The roll axis of our robot is driven by a toothed belt on a rotating nut. Design the pulley for that nut; we build 300 robots a year.

The nut's end face is the datum. The end is 40 mm across, with six M4 threads 9 mm deep on a 32 mm circle. A 16 mm shaft runs through the middle and slides and turns with the nut. The belt is a 5 mm pitch round-tooth 5GT, 15 mm wide, running from 1 mm below the face to 14 mm above it; the ratio needs 42 teeth. Peak torque is 6 N m, both ways, and lost motion shows directly at the tool. Screw heads pass 5 mm below the face and another pulley 16.5 mm above it. The belt must slide on from above after the pulley is fitted; the small pulley at its other end has flanges, which keep it on.

Forty-two teeth at 5 mm give a tip diameter of 65.7 mm. I turn the blank in 6061, which keeps the inertia low, and mill the grooves. The grooves have a radius of 1.53 mm, so the cutter is 3 mm at most. It works half way from each side, 8.5 mm deep rather than 17.

The pulley is 17 mm high, 1 mm more than the belt on each side, and has no flanges, so the belt slides on. It clears the screw heads by 3 mm and the pulley above by 1.5 mm.

A recess 40 mm wide and 2 mm deep centres it on the nut. Above, a 46 mm pocket sinks the heads of six M4 screws and leaves 5 mm of web under them. An M4 x 12 then has 7 mm of thread in the nut. The 18 mm bore clears the shaft.

CAD program (CadQuery, mm):

```python
"""Spline nut pulley. z = 0 is its underside, 2 mm below the nut's end face."""

import math
import cadquery as cq

CENTRE = [(0, 0)]
CLEAR = {3: 3.4, 4: 4.5, 5: 5.5, 6: 6.6, 8: 9}
LEAD_IN = 0.5


def polar(radius, angle):
    return radius * math.cos(math.radians(angle)), radius * math.sin(math.radians(angle))


def circle_of(count, diameter, start=0):
    """Points spaced evenly on a pitch circle."""
    return [polar(diameter / 2, start + 360 * k / count) for k in range(count)]


NUT_END = 40
NUT_PULLEY_HOLES = circle_of(6, 32)
GT5 = {"pitch": 5, "line": 0.57, "depth": 1.97, "groove": 1.53, "tip": 0.5}  # line: from the pulley's tips to the cords
J4_SECOND = {"profile": GT5, "large": 42}


def tip_radius(profile, teeth):
    return teeth * profile["pitch"] / math.tau - profile["line"]


PULLEY_RECESS, PULLEY_BORE = 2, 18
SPLINE_PULLEY_H, SPLINE_PULLEY_WEB, SPLINE_PULLEY_ROOM = 17, 7, 46


def seat(diameter, mouth, floor):
    """A bore with a lead-in at its mouth."""
    r, lead = diameter / 2, math.copysign(LEAD_IN, floor - mouth)
    return (
        cq.Workplane("XZ")
        .polyline([(0, mouth), (r + LEAD_IN, mouth), (r, mouth + lead), (r, floor), (0, floor)])
        .close()
        .revolve(360, (0, 0, 0), (0, 1, 0))
    )


def groove_centre(profile, teeth):
    return tip_radius(profile, teeth) - profile["depth"] + profile["groove"]


def toothed(profile, teeth):
    """The outline of a pulley: round grooves with rounded tips."""
    return (
        cq.Sketch()
        .circle(tip_radius(profile, teeth))
        .parray(groove_centre(profile, teeth), 0, 360, teeth)
        .circle(profile["groove"], mode="s")
        .reset()
        .vertices()
        .fillet(profile["tip"])
        .reset()
    )


result = (
    cq.Workplane("XY")
    .placeSketch(toothed(J4_SECOND["profile"], J4_SECOND["large"]))
    .extrude(SPLINE_PULLEY_H)
    .cut(seat(NUT_END, 0, PULLEY_RECESS))
    .faces(">Z")
    .workplane(origin=(0, 0, 0))
    .pushPoints(CENTRE)
    .hole(SPLINE_PULLEY_ROOM, SPLINE_PULLEY_H - SPLINE_PULLEY_WEB)
    .pushPoints(CENTRE)
    .hole(PULLEY_BORE)
    .pushPoints(NUT_PULLEY_HOLES)
    .hole(CLEAR[4])
)
```
